The lifting ram of a patient table is a steel frame: two upright side plates with 252 mm between them, under a head plate. Heights count down from the head plate's underside. A cross plate for the lifting nut joins the sides from 311 to 326 mm down, and ends 120 mm from the ram's middle, both toward the head and toward the feet.

At each of these two ends the frame needs a member that keeps it square. With the patient moved fully to one side, each end is racked crosswise by about 2 kN. At the lowest position a motor stands 375 mm below the head plate's underside. The ram is welded, and sits dry behind sheet covers. With two ends a table and 150 tables, the need is 300 a year.

A flat plate across each end closes the frame into a box. It is laser-cut from 10 mm S235, which welds readily to the other plates, and is powder-coated with the finished ram.

It is 252 mm wide, so that it fits between the sides and takes a fillet weld down each edge. It is 346 mm high: from the head plate to 20 mm below the cross plate, and 29 mm clear of the motor.

A window of 160 x 255 mm takes out 3.1 kg of 6.8. It leaves a leg 46 mm wide at each side. Racked by 2 kN, each leg carries 1 kN over half the window's height, or 128 N m, which bends it at 36 MPa. The window's corners have 30 mm radii, because the bending is greatest there.

The model, in build123d:

```python
"""Ram web."""

import math
from collections import namedtuple
from build123d import *

ZP = (0, 0, 1)
CUT = Mode.SUBTRACT
SEAT_DEPTH = 2
Guide = namedtuple("Guide", "width height sunk screw block_width block_length rise across along depth")
SIZE_25 = Guide(23, 22, 9, 6, 48, 84, 40, 35, 35, 8)
TABLE_TOP_Z = 1050
TOP_T = 35
SIDE_PLATE_Y = 175
PLATE_T = 15
BLOCK_SEAT = 4
RAM_Y = SIDE_PLATE_Y + BLOCK_SEAT - SIZE_25.rise + SEAT_DEPTH
NUT_PLATE_Z = 510
RAM_WEB_T = 10
WEB_WINDOW = (-80, 80, -295, -40, 30)
LONG_BEAM_T = 22
LONG_BEAM_Z = TABLE_TOP_Z - TOP_T - LONG_BEAM_T
LONG_SEAT = LONG_BEAM_Z + SEAT_DEPTH
BEARER_TOP = LONG_SEAT - SIZE_25.rise + SEAT_DEPTH
BEARER_SECTION = (80, 45)
CROSS_BEAM = (100, 25)
CROSS_Z = BEARER_TOP - BEARER_SECTION[1] - CROSS_BEAM[1]
CROSS_SEAT = CROSS_Z + SEAT_DEPTH
HEAD_PLATE_TOP = CROSS_SEAT - SIZE_25.rise + SEAT_DEPTH
RAM_TOP = HEAD_PLATE_TOP - PLATE_T


def outline(corners, inset=0):
    """A face through corners (x, y, radius), its edges moved in by inset."""
    points = [Vector(x, y) for x, y, _ in corners]
    if sum(a.cross(b).Z for a, b in zip(points, points[1:] + points[:1])) < 0:
        return outline(corners[::-1], inset)
    bends = []
    for k, (_, _, radius) in enumerate(corners):
        come, go = (points[k] - points[k - 1]).normalized(), (points[(k + 1) % len(points)] - points[k]).normalized()
        turn = math.atan2(come.cross(go).Z, come.dot(go))
        inward = Vector(ZP).cross(come + go).normalized()
        corner = points[k] + inward * (inset / math.cos(turn / 2))
        side = math.copysign(1, turn)
        radius = radius and max(radius - side * inset, min(radius, 4))
        reach = radius * abs(math.tan(turn / 2))
        bends.append((corner - come * reach, corner + inward * (side * radius * (1 / math.cos(turn / 2) - 1)), corner + go * reach))
    edges = []
    for k, (start, middle, end) in enumerate(bends):
        if (start - bends[k - 1][2]).length > 1e-4:
            edges.append(Edge.make_line(bends[k - 1][2], start))
        if (end - start).length > 1e-4:
            edges.append(Edge.make_three_point_arc(start, middle, end))
    return Face(Wire(edges))


def oblong(x0, x1, y0, y1, radius=0):
    return [(x0, y0, radius), (x1, y0, radius), (x1, y1, radius), (x0, y1, radius)]


def pad(corners, start, end, plane=Plane.XY, mode=Mode.ADD):
    """Extrudes an outline from start to end along the plane's normal."""
    return extrude(plane.offset(start) * outline(corners), end - start, dir=plane.z_dir, mode=mode)


with BuildPart() as part:
    pad(oblong(PLATE_T - RAM_Y, RAM_Y - PLATE_T, NUT_PLATE_Z - RAM_TOP - 20, 0), 0, RAM_WEB_T)
    pad(oblong(*WEB_WINDOW), 0, RAM_WEB_T, mode=CUT)

result = part.part
```
